This piece of a car canopy's cover runs from partway up the roof, over the eave and down the side. Take as datum the corner where the planes of roof and side would cross, 2,042 mm above the ground. The roof rises at 30 degrees, and the ridge cloth begins 1,117 mm up the slope. The eave rail's axis lies 57.5 mm inside the corner, on its bisector; the rail with the cords round it is 29.4 mm in radius, and the bare rail's underside is 54 mm below the datum. The cover is 6,045 mm long, and its lower edge must stay 1.65 m above the ground. It faces sun, rain and 90 Pa of wind suction. The cutting table is 3 x 1.5 m. The piece may be one of several along a side; 360,000 are needed a year.

Rain and sun call for coated polyethylene weave, 0.25 mm thick, which can be joined by hot air without needle holes.

Two lengths with a 20 mm lap would be 3,032 mm each, too long for the table, so there are three of 2,028 mm. Up the slope the panel runs 1,137 mm, which gives the ridge cloth a 20 mm lap.

The skirt falls 221 mm from the corner. That carries water 166 mm past the underside of the rail and leaves the edge 1.82 m above the ground.

The eave is one single curve, so the panel is cut flat. An inner radius of 181 mm lets it rest on the cords: (57.5 − 29.4) / 0.155.

The free edge has a 20 mm hem folded under. It stops 21 mm short of each end, so the seams to the next panels don't have to join the hem's extra plies.

The model, in CadQuery:

```python
"""Side panel.

The origin is the corner where the planes of roof and side would cross, but the panel lies turned: the roof part,
toward -x, and the skirt, toward +x, both fall at 30 degrees. Turned 60 degrees about y, it lies as on the right eave,
with the skirt upright.
"""

import cadquery as cq
from math import cos, radians, sin, sqrt, tan

TUBE_D = 50.8
TUBE_WALL = 0.9
SWAGED_L = 1022
RAFTER_L = 610
CROSS_L = 1032
SPIGOT_D, SPIGOT_L, SHOULDER_L = 48.15, 65, 8  # the swage and the shoulder that stops it
SOCKET_D = 53.975
SOCKET_WALL = 1.2
PITCH = 30  # at this pitch the eaves and the ridge take the same elbow
BEND_R = 170
SKIRT = 205  # down to the edge from the frame's corner, where the centre lines of its tubes meet
CLOTH = 0.25
SEAM = 20
HEM_R = CLOTH  # hems are welded flat; they are drawn a little open, as folded
PANELS, RIDGE_LEG = 3, 640  # the roof is three runs of lapped panels that fit the cutting table
CORD_D = 4
TUBE_R, SOCKET_R = TUBE_D / 2, SOCKET_D / 2
TUBE_BORE, SOCKET_BORE = TUBE_D - 2 * TUBE_WALL, SOCKET_D - 2 * SOCKET_WALL
SIN, COS, TAN = sin(radians(PITCH)), cos(radians(PITCH)), tan(radians(PITCH))
CROWN = 1 / COS - 1  # from a corner to the middle of its bend, for a radius of 1
LAP = SPIGOT_L + SHOULDER_L * (TUBE_BORE - SPIGOT_D) / (TUBE_D - SPIGOT_D)  # a mouth meets the shoulder
SHIFT = (SOCKET_BORE - TUBE_D) / 2  # toward the inside of the bend
SEAT = BEND_R * TAN - sqrt((BEND_R + SOCKET_BORE / 2) ** 2 - (BEND_R + TUBE_R - SHIFT) ** 2)  # from the frame's corner to the end of a leg or rafter
RAIL_DROP = BEND_R * CROWN  # from the frame's corner to the rail's axis
SLOPE = SWAGED_L + RAFTER_L - LAP + 2 * SEAT
BAY = 2 * (SWAGED_L - LAP) + CROSS_L + SOCKET_D
ROOF_L = 2 * (BAY + SOCKET_R + 2 * CLOTH)
PANEL_L = (ROOF_L - SEAM) / PANELS + SEAM
SKIRT_LEG = SKIRT + SOCKET_R * TAN
SLOPE_LEG = SLOPE + 2 * SOCKET_R * TAN - RIDGE_LEG + SEAM
EAVE_R = (SOCKET_R / COS + RAIL_DROP - TUBE_R - CORD_D) / CROWN  # the roof lies on the cords round the eave rails
HEM_L = PANEL_L - 2 * (SEAM + 1)  # a skirt's hem stops at the laps


def gable(left, right):
    """Two legs that fall at the roof's pitch from a corner at the origin."""
    return (-left * COS, -left * SIN), (0, 0), (right * COS, -right * SIN)


def make_cloth(points, radius, length):
    """A strip along y, whose middle plane runs through a gable's three points, rounded at the second."""
    (left_x, left_z), (x, z), (right_x, right_z) = points
    dx, dz = CLOTH / 2 * SIN, CLOTH / 2 * COS  # from the middle plane to a face
    outer = radius + CLOTH
    centre = z - (radius + CLOTH / 2) / COS
    return (
        cq.Workplane("XZ")
        .moveTo(left_x + dx, left_z - dz)
        .lineTo(x - radius * SIN, centre + radius * COS)
        .threePointArc((x, centre + radius), (x + radius * SIN, centre + radius * COS))
        .lineTo(right_x - dx, right_z - dz)
        .lineTo(right_x + dx, right_z + dz)
        .lineTo(x + outer * SIN, centre + outer * COS)
        .threePointArc((x, centre + outer), (x - outer * SIN, centre + outer * COS))
        .lineTo(left_x - dx, left_z + dz)
        .close()
        .extrude(length / 2, both=True)
    )


def make_hem(width, length):
    """Folded under from an edge on the y axis, of a cloth that lies toward +x."""
    outer = HEM_R + CLOTH
    centre = -(HEM_R + CLOTH / 2)
    return (
        cq.Workplane("XZ")
        .moveTo(0, centre + outer)
        .threePointArc((-outer, centre), (0, centre - outer))
        .lineTo(width, centre - outer)
        .lineTo(width, centre - HEM_R)
        .lineTo(0, centre - HEM_R)
        .threePointArc((-HEM_R, centre), (0, centre + HEM_R))
        .close()
        .extrude(length / 2, both=True)
    )


points = gable(SLOPE_LEG, SKIRT_LEG)
hem = (
    make_hem(SEAM, HEM_L)
    .rotate((0, 0, 0), (0, 0, 1), 180)
    .rotate((0, 0, 0), (0, 1, 0), PITCH)
    .translate((points[-1][0], 0, points[-1][1]))
)
panel = make_cloth(points, EAVE_R, PANEL_L).union(hem)

result = panel
```
